The plate shows the ratings of a 30 A, 600 V switch on the front of its cover, indoors, for the life of the unit.

- It lies on a flat field, 126 mm wide and 95 high, sunk 2 mm into the cover. Dimensions run from the field's centre.
- The handle's pivot is 25.5 mm to the left. A nut there, 30 mm across flats, stands on the field and must stay free to tighten.
- Two upright flanges pass through the field above and below the pivot, from x = -50.5 to -0.5, with 86 mm free between them.
- Behind the 1.5 mm cover sheet, a steel bracket covers the field from x = -57 to +6. Nothing lies behind the sheet to the right of that.
- The handle sweeps 25 mm above the field.
- 3,000 plates a year.

The plate takes most of the free field: 86 x 80 mm, from 24 mm left of centre to 62 mm right. The height of 80 mm fits between the flanges with 3 mm to spare at each.

The pivot lies 1.5 mm beyond the left edge, so the nut would sit on the plate. A bite of 19 mm radius clears the nut's corners, which reach 17.3 mm, by 1.7 mm.

Two 3.1 mm holes for rivets are at the right-hand corners, 57 mm to the right of the field's centre. There a rivet passes through the cover sheet alone; at the left corners it would run into the bracket behind.

It carries no load, so 0.5 mm aluminium is enough, and 5052 does not rust where the paint is scratched. It is laser-cut flat and painted, so the outline needs no tool at 3,000 a year. The corners are rounded to 3 mm.

CAD program (OpenSCAD, mm):

```openscad
// Nameplate. The origin is the middle of its back, 19 mm to the right of the field's centre.
// PIVOT and NAME_RIVETS run from the cover's centre, which lies 36 mm below the field's.

$fn = 96;

PIVOT = [-25.5, 36];
NAMEPLATE = [86, 80];
NAMEPLATE_X = 19;
NAMEPLATE_T = 0.5;
NAME_RIVETS = [[57, PIVOT.y + 35], [57, PIVOT.y - 35]];

module rectangle_rounded(size, r) {
    offset(r = r)
        square([size.x - 2 * r, size.y - 2 * r], center = true);
}

linear_extrude(height = NAMEPLATE_T)
    difference() {
        rectangle_rounded(NAMEPLATE, 3);
        translate([PIVOT.x - NAMEPLATE_X, 0])
            circle(r = 19);  // clears the nut of the handle bush
        for (rivet = NAME_RIVETS)
            translate([rivet.x - NAMEPLATE_X, rivet.y - PIVOT.y])
                circle(r = 1.55);
    }
```
